In a robot's elbow and neck hinges a standard servo turns a fork. Its own output shaft should not carry side loads. Design the piece that holds the servo down and supports its horn in a ball bearing, 20 × 27 × 4 mm.

Datum: the bearing's outer face, on the servo's axis, x along the case. The case spans x = −10 to 30, is 20 mm wide, and its top lies 6 mm down. Its mounting tabs lie 15.5 mm down, reach 7 mm beyond each end and have holes at (−14, ±5) and (34, ±5). The cradle below is 26 mm wide and takes 2.9 mm screws at (−14, ±14), in bosses level with the tabs' upper faces, and at (34, ±5). The fork's cheek sweeps 0.5 mm above the datum.

A knock on the forearm puts about 260 N sideways on the bearing. Twelve a year, indoors.

260 N over the bearing's 27 × 4 mm is only 2.4 MPa, so plastic will do. The hard part is alignment with the servo. Sintered PA12 is too coarse for a bearing fit, so the seat is 27.4 mm across. That leaves 0.2 mm all round for epoxy, which sets while the horn holds the bearing in line. A 24.5 mm opening leaves a ledge under the outer ring.

The cap straddles the servo's top with 0.3 mm of room and stands on its tabs, so one set of four screws clamps cap and servo together. The side walls are 2.4 mm, within the cradle's width. Two 8 mm pads reach out for the screws at (−14, ±14). Ways 6.2 mm wide let all four heads in from above, with 4 mm of plastic under them.

Nothing rises above the bearing's face, so the fork's cheek keeps its 0.5 mm.

The part in FreeCAD (millimetres):

```python
"""Bearing cap. Clamps the servo's tabs, and carries a bearing round the horn, which takes side loads off the servo's shaft"""

import FreeCAD as App
import Part
from FreeCAD import Vector

GLUE = 0.2
CLEAR = {2: 2.3, 2.2: 2.5, 2.9: 3.3, 3: 3.4, 3.5: 4, 4: 4.5, 4.8: 5.3, 5: 5.5, 6: 6.6, 8: 9}  # clearance holes
BEARINGS = {"6001": (12, 28, 8, 17.1), "6805": (25, 37, 7, 28.8), "6802": (15, 24, 5, 17.9), "6704": (20, 27, 4, 22.3)}  # bore, outside, width, inner ring
SERVO = dict(near=10, far=30, width=20, top=6, bottom=43.5, tab=15.5, tab_t=2.5, ear=7, holes=[(x, y) for x in (-14, 34) for y in (-5, 5)], hole=3.3, horn=20,
             spline=6, taps=4, tap=3, pcd=14, tail=(4, 6, 5))
CAP_PAD, CAP_SCREWS = 4, [(-14, -14), (-14, 14), (34, -5), (34, 5)]
CRADLE_HALF = 13


def rod(places, d, low, high):
    """A round boss at each place, from low to high along its z."""
    return [Part.makeCylinder(d / 2, high - low, place + Vector(0, 0, low)) for place in places]


def drill(places, d, depth, above=0):
    return rod(places, d, -depth, above)


def block(xs, ys, zs):
    return Part.makeBox(xs[1] - xs[0], ys[1] - ys[0], zs[1] - zs[0], Vector(xs[0], ys[0], zs[0]))


_, outside, width, _ = BEARINGS["6704"]
foot, deck, half = -SERVO["tab"], 0.3 - SERVO["top"], CRADLE_HALF - 0.3
pads = [Vector(x, y, CAP_PAD - SERVO["tab"]) for x, y in CAP_SCREWS]

piece = block((-SERVO["near"] - SERVO["ear"], SERVO["far"] + SERVO["ear"]), (-half, half), (foot, deck + 2))
piece = piece.multiFuse(
    rod([Vector()], outside + 5, deck, 0)
    + rod(pads[:2], 8, -CAP_PAD, 0)
).removeSplitter()

cuts = [block((-SERVO["near"] - 0.3, SERVO["far"] + 0.3), (-SERVO["width"] / 2 - 0.3, SERVO["width"] / 2 + 0.3), (foot, deck))]
cuts += drill([Vector()], outside + 2 * GLUE, width)  # epoxy fills the gap, and sets while the horn holds the bearing in line
cuts += drill([Vector()], outside - 2.5, -deck)
cuts += drill(pads, CLEAR[2.9], CAP_PAD)
cuts += drill(pads, 6.2, 0, 20)
for tool in cuts:
    piece = piece.cut(tool)

result = piece.removeSplitter()
Part.show(result)
```
